The upper deck of a small drone carries the battery and, ahead of it, a camera shelf. Three are needed a year. Positions are from the plate's centre, with the nose at -X.

- Stands on eight standoffs, tapped M3, at (±78, ±15) and (±29, ±16).
- Battery: 106 x 34 mm, 122 g, centred at x = 8.5, on a pad 24 mm wide. A 20 mm strap goes round battery and deck at x = 1.
- Camera shelf: 140 g, on rubber dampers in 5.5 mm seats at (-79.5, ±7) and (-52.5, ±10).
- A 12 mm buzzer is glued underneath at x = 71.
- In the hardest climb to allow for, at 4.4 N a rotor with the shelf loaded, everything weighs 2.7 times as much.
- Propeller blades turn below this deck and sweep to 37 mm from the centre line.
- Used outdoors in dry weather.

The loads are light. In a climb the shelf pulls 0.14 x 9.81 x 2.7 = 3.7 N, between standoffs 49 mm apart. That bends the plate by at most 34 N mm, and even where the openings leave only about 22 mm of width the stress stays below 4 MPa. So 1.6 mm glass-epoxy laminate is enough, drilled and routed with no tooling.

The plate is 180 mm long, which reaches past the end standoffs, and 45 mm wide at the middle. That is 11 mm wider than the battery, and it keeps the edge well clear of the blades in plan. The sides run parallel between the middle standoffs, where the strap goes round, and taper toward both ends.

Three waisted windows and two of 10 x 21 mm lighten it. The 21 mm is narrower than the battery's pad, so the pad bridges them. The rear damper seats end 5 mm ahead of the battery.

CAD program (FreeCAD, mm):

```python
"""Top plate."""

import math

import FreeCAD as App
import Part
from FreeCAD import Vector

SIDES = (-1, 1)
QUARTERS = [(-1, -1), (-1, 1), (1, 1), (1, -1)]
M3_CLEAR = 3.2
PLATE_T = 1.6
PLATE_CORNER_R, WINDOW_R = 4, 1.5
POSTS = [(78, 15), (29, 16)]
SLOT_W, STRAP_SLOT_W = 2.2, 3
TOP_OUTLINE = [(90, 0), (86, 19), (29, 22.5)]
TOP_WINDOW_X, TOP_WINDOW = 25, (10, 21)
WAISTED_X, WAISTED_L, WAISTED_LOBE, WAISTED_NECK = (-49, 0, 49), 31, (10, 4.8), 2.5
STRAP_SLOT_X, STRAP_SLOT_Y, STRAP_SLOT_L = (0, 53), 12.5, 28
PAYLOAD_X, DAMPER_PITCH, DAMPER_Y, DAMPER_D = -66, 27, (7, 10), 5.5  # seats of the optional camera shelf, front and rear pair, all ahead of the battery
DAMPER_SLOT_X, DAMPER_SLOT_L = -63, 10
TAB_SLOT_X, TAB_SLOT_Y, TAB_SLOT_L = 73, 9, 9
TAIL_HOLE_X = 82
POST_HOLES = [(sx * x, sy * y) for x, y in POSTS for sx, sy in QUARTERS]


def prism(edges):
    """A closed profile, extruded through the plate's thickness."""
    return Part.Face(Part.Wire(edges)).extrude(Vector(0, 0, PLATE_T))


def rounded_outline(points, radius):
    corners = [Vector(x, y, 0) for x, y in points]
    arcs = []
    for i, corner in enumerate(corners):
        back = (corners[i - 1] - corner).normalize()
        ahead = (corners[(i + 1) % len(corners)] - corner).normalize()
        half = back.getAngle(ahead) / 2
        setback = radius / math.tan(half)
        middle = corner + (back + ahead).normalize() * (radius / math.sin(half) - radius)
        arcs.append((corner + back * setback, middle, corner + ahead * setback))
    edges = []
    for i, arc in enumerate(arcs):
        edges.append(Part.Arc(*arc).toShape())
        edges.append(Part.LineSegment(arc[2], arcs[(i + 1) % len(arcs)][0]).toShape())
    return prism(edges)


def mirrored_quarter(quarter):
    """A plate's corners all round, from those of one quarter, which start on the X axis."""
    upper = quarter + [(-x, y) for x, y in reversed(quarter)]
    return upper + [(x, -y) for x, y in reversed(upper[1:-1])]


def waisted_window():
    x, y = WAISTED_LOBE
    right, left = Vector(WAISTED_L / 2, 0, 0), Vector(-WAISTED_L / 2, 0, 0)
    window = prism([
        Part.LineSegment(Vector(x, -y, 0), right).toShape(),
        Part.LineSegment(right, Vector(x, y, 0)).toShape(),
        Part.Arc(Vector(x, y, 0), Vector(0, WAISTED_NECK, 0), Vector(-x, y, 0)).toShape(),
        Part.LineSegment(Vector(-x, y, 0), left).toShape(),
        Part.LineSegment(left, Vector(-x, -y, 0)).toShape(),
        Part.Arc(Vector(-x, -y, 0), Vector(0, -WAISTED_NECK, 0), Vector(x, -y, 0)).toShape(),
    ])
    upright = [e for e in window.Edges if e.BoundBox.ZLength > PLATE_T / 2]
    return window.makeFillet(WINDOW_R, upright)


def slot(length, width):
    """A slot along X, of the given overall length."""
    r = width / 2
    x = length / 2 - r
    return prism([
        Part.LineSegment(Vector(-x, -r, 0), Vector(x, -r, 0)).toShape(),
        Part.Arc(Vector(x, -r, 0), Vector(x + r, 0, 0), Vector(x, r, 0)).toShape(),
        Part.LineSegment(Vector(x, r, 0), Vector(-x, r, 0)).toShape(),
        Part.Arc(Vector(-x, r, 0), Vector(-x - r, 0, 0), Vector(-x, -r, 0)).toShape(),
    ])


plate = rounded_outline(mirrored_quarter(TOP_OUTLINE), PLATE_CORNER_R)

w, h = TOP_WINDOW
top_window = rounded_outline([(w / 2, -h / 2), (w / 2, h / 2), (-w / 2, h / 2), (-w / 2, -h / 2)], WINDOW_R)
cuts = [top_window.translated(Vector(s * TOP_WINDOW_X, 0, 0)) for s in SIDES]

waisted = waisted_window()
cuts += [waisted.translated(Vector(x, 0, 0)) for x in WAISTED_X]

strap_slot = slot(STRAP_SLOT_L, STRAP_SLOT_W)
cuts += [strap_slot.translated(Vector(x, s * STRAP_SLOT_Y, 0)) for x in STRAP_SLOT_X for s in SIDES]

tab_slot = slot(TAB_SLOT_L, SLOT_W).rotated(Vector(0, 0, 0), Vector(0, 0, 1), 90)
cuts += [tab_slot.translated(Vector(sx * TAB_SLOT_X, sy * TAB_SLOT_Y, 0)) for sx, sy in QUARTERS]

cuts += [
    Part.makeCylinder(DAMPER_D / 2, PLATE_T, Vector(PAYLOAD_X + end * DAMPER_PITCH / 2, s * y, 0))
    for end, y in zip(SIDES, DAMPER_Y)
    for s in SIDES
]

damper_slot = slot(DAMPER_SLOT_L, SLOT_W)
cuts += [damper_slot.translated(Vector(DAMPER_SLOT_X, s * DAMPER_Y[1], 0)) for s in SIDES]

cuts += [Part.makeCylinder(M3_CLEAR / 2, PLATE_T, Vector(x, y, 0)) for x, y in POST_HOLES + [(TAIL_HOLE_X, 0)]]

result = plate.cut(cuts)
Part.show(result)
```
